Positions are (behind, above) the wheel axle in mm. Depths run outward from the gearbox's flat right side.

- The part is the right side plate of a toy robot. With a mirrored left plate it carries the tilting head and a front fork.
- Gearbox: two sockets, 3.5 mm in diameter and 3.2 deep, at (0.5, 14.5) and (27, 13.6). Its roof is at 17.5 as far back as 15.8; behind that it rises to 30.5.
- Head pivot: a 4.8 mm round peg at (12.7, 34.8), from depth -2.5 to 0.5, with a thinner tip to 1.1. The head's cheek is flat at -2.5 and swings back 51 degrees.
- Head block: fills the space ahead of 7.0, above 34.2.
- Panel tray: lies on the head, over this plate, and swings back with it. Its underside is at 43, with a cross rib down to 42.1 at 22, and its rear edge is at 31.7.
- Fork: a hexagon key, 4.2 mm across flats and 3 long, corner forward, at (-8.5, 16.7).
- Wheel: turns at depth 10.5.
- Load: the head pulls the pivot upward with 16 N.
- A child fits it by hand; it also has to keep the head from coming off.
- 150,000 a year.

The round part of the head's peg ends only 0.5 mm outside the gearbox's face, so a flat plate would barely hold it. I let the mast and its eye stand in by 2.3 mm toward the head. The eye then covers nearly all of the round part, with 0.2 mm left to the cheek. Its 5 mm hole gives the pivot easy play. Once both plates are on, the head is trapped without a fastener.

The plate is ABS, 3 mm thick. Two pegs with lands push into the gearbox, 26.5 mm apart, so the pull at the pivot loads them across and not outward. The mast starts 8.5 mm behind the axle, clear of the head block. A sloping strut behind it makes a triangle with the sill. With the head fully back, the tray's rear edge stays 1.1 mm off the strut. The 16 N gives only a few MPa at the mast's notched section.

The fork's key fits a hexagon hole with 1.6 mm of wall. Pockets 1.5 mm deep thin the sill and the strut from inside. The mould parts on the inner face without slides. The small hole at the tail has no task here.

CAD program (CadQuery, mm):

```python
"""Chassis right. The axle is at the origin, x runs to the rear and y up; the inner face lies on z = 0.
It is built outward along +z and mirrored at the end, so in the result depth runs along -z."""

import math
import cadquery as cq

DRAFT = 1
GRIP = 3  # the longest seat that one mould half forms without draft
WALL = 1.2
BITE, PEG_ROOM = 0.1, 0.1  # across: the lands over the hole, and the peg between them under it
LAND_W, LAND_L, LAND_RAMP = 0.7, 1.8, 0.4
LEAD_IN = 0.3
KEY_FLATS = 4.2  # hexagon pegs in hexagon sockets
PEG_D = 3.5  # round pegs between the body's pieces
CHASSIS_PEGS = [(0.5, 14.5), (27, 13.6)]
RELIEF = 0.3
CHASSIS_T, CHASSIS_LOW, CHASSIS_SILL = 3, 10.6, 20
PIVOT, PIVOT_D, EYE_R = (12.7, 34.8), 5, 4
TAIL_AT, TAIL_R, TAIL_HOLE = (33.2, 14.2), 4.7, 2.4
TAIL_SHOULDER = [(32.8, 18.8), (31.7, 21), (31.4, 23.4)]
MAST_X, MAST_INSET = 8.5, 2.3
MAST_NOTCHES, MAST_NOTCH = (29.2, 26.6, 24), (1.3, 1.3)
CHASSIS_WINDOW = [(13.7, 30.7), (14.7, 31.3), (25.2, 21.9), (23.3, 19.8), (13.7, 19.8)]
CHASSIS_MARKS = [[(28.8, 22.4), (31.2, 19), (29, 20.6)], [(26.3, 20.2), (29.6, 17), (26.9, 18.4)]]
CHASSIS_LINE_X, CHASSIS_LINE_W = 7.3, 0.4
CHASSIS_POCKETS = [[(3.6, 12), (23.9, 12), (23.9, 18.4), (3.6, 18.4)], [(16.4, 31.7), (27.4, 21.8), (29.6, 23.1), (18.2, 33.4)]]
CLAW_AT, FORK_ROOT_X = (-17.6, 16.7), -8.5


def polar(radius, angle, centre=(0, 0)):
    return (centre[0] + radius * math.cos(math.radians(angle)), centre[1] + radius * math.sin(math.radians(angle)))


def bearing(start, end):
    return math.degrees(math.atan2(end[1] - start[1], end[0] - start[0]))


def turned(profile, arc=360):
    """A solid of revolution about z from (radius, z) points."""
    return cq.Workplane("XZ").polyline(profile).close().revolve(arc, (0, 0, 0), (0, 1, 0))


def push_peg(d, length, land=LAND_L, first=30):
    """The peg for a round hole of d, along +z, with a lead-in at its tip and three lands."""
    peg = cq.Workplane("XY").circle((d - PEG_ROOM) / 2).extrude(length).faces(">Z").chamfer(LEAD_IN)
    crest, foot = (d + BITE) / 2, d / 2 - PEG_ROOM
    arc = math.degrees(2 * LAND_W / d)
    row = turned([(foot, 0), (crest, 0), (crest, land), (foot, land + LAND_RAMP)], arc)
    for i in range(3):
        peg = peg.union(row.rotate((0, 0, 0), (0, 0, 1), first - arc / 2 + 120 * i))
    return peg


def through_hole(d, length, mouth=LEAD_IN):
    """The room of a hole from z = 0 to length, with both mouths chamfered."""
    return turned([(0, 0), (d / 2 + mouth, 0), (d / 2, mouth), (d / 2, length - mouth), (d / 2 + mouth, length), (0, length)])


front = (FORK_ROOT_X, CLAW_AT[1])
slope = bearing(PIVOT, TAIL_SHOULDER[-1]) + math.degrees(math.acos(EYE_R / math.dist(PIVOT, TAIL_SHOULDER[-1])))
side_points = [
    polar(EYE_R - 0.1, 260, front),
    (0, CHASSIS_LOW),
    (TAIL_AT[0], CHASSIS_LOW),
    *TAIL_SHOULDER,
    polar(EYE_R - 0.05, slope, PIVOT),
    (MAST_X + 0.3, PIVOT[1]),
    (MAST_X, PIVOT[1] - 2),
    (MAST_X, CHASSIS_SILL),
    (FORK_ROOT_X, CHASSIS_SILL),
]
side_view = (
    cq.Sketch()
    .polygon(side_points + side_points[:1])
    .push([PIVOT, front])
    .circle(EYE_R)
    .reset()
    .push([TAIL_AT])
    .circle(TAIL_R)
    .reset()
    .clean()
)
chassis = cq.Workplane("XY").placeSketch(side_view).extrude(CHASSIS_T, taper=DRAFT)

# the mast and its eye stand in toward the head
eye = cq.Workplane("XY").moveTo(*PIVOT).circle(EYE_R - 0.1).extrude(MAST_INSET, taper=DRAFT)
mast = (
    cq.Workplane("XY")
    .polyline([
        (MAST_X + 0.05, CHASSIS_SILL),
        (CHASSIS_WINDOW[0][0] - 2, CHASSIS_SILL),
        (CHASSIS_WINDOW[0][0] - 2, PIVOT[1] - 2),
        (MAST_X + 0.05, PIVOT[1] - 2),
    ])
    .close()
    .extrude(MAST_INSET, taper=DRAFT)
)
chassis = chassis.union(mast.union(eye).mirror("XY"))

# the window, and the notches that widen both ways from z = 0
window = cq.Workplane("XY").polyline(CHASSIS_WINDOW[::-1]).close().extrude(CHASSIS_T, taper=-DRAFT)
notch_points = [(MAST_X, h) for h in MAST_NOTCHES]
spread = 2 * CHASSIS_T * math.tan(math.radians(DRAFT))
outer_notches = (
    cq.Workplane("XY")
    .pushPoints(notch_points)
    .rect(2 * MAST_NOTCH[0], MAST_NOTCH[1])
    .extrude(CHASSIS_T, taper=-DRAFT)
)
inner_notches = (
    cq.Workplane("XY", origin=(0, 0, -CHASSIS_T))
    .pushPoints(notch_points)
    .rect(2 * MAST_NOTCH[0] + spread, MAST_NOTCH[1] + spread)
    .extrude(CHASSIS_T, taper=DRAFT)
)
chassis = chassis.cut(window).cut(outer_notches).cut(inner_notches)

chassis = chassis.cut(through_hole(PIVOT_D, MAST_INSET + CHASSIS_T, 0.15).translate((*PIVOT, -MAST_INSET)))
tail_hole = cq.Workplane("XY").moveTo(*TAIL_AT).circle(TAIL_HOLE / 2).extrude(CHASSIS_T)
socket = (
    cq.Workplane("XY", origin=(*front, 0))
    .polygon(6, KEY_FLATS / math.cos(math.radians(30)))
    .extrude(CHASSIS_T)
)
chassis = chassis.cut(tail_hole).cut(socket)

relief_plane = cq.Workplane("XY", origin=(0, 0, CHASSIS_T - RELIEF))
for mark in CHASSIS_MARKS:
    chassis = chassis.cut(relief_plane.polyline(mark).close().extrude(RELIEF))
chassis = chassis.cut(
    relief_plane.moveTo(CHASSIS_LINE_X, (CHASSIS_LOW + CHASSIS_SILL) / 2)
    .rect(CHASSIS_LINE_W, CHASSIS_SILL - CHASSIS_LOW + 1)
    .extrude(RELIEF)
)

for pocket in CHASSIS_POCKETS:
    chassis = chassis.cut(
        cq.Workplane("XY").polyline(pocket).close().extrude(CHASSIS_T - WALL - RELIEF, taper=DRAFT)
    )

inward_peg = push_peg(PEG_D, GRIP).rotate((0, 0, 0), (1, 0, 0), 180)
for x, y in CHASSIS_PEGS:
    chassis = chassis.union(inward_peg.translate((x, y, 0)))

result = chassis.mirror("XY")
```
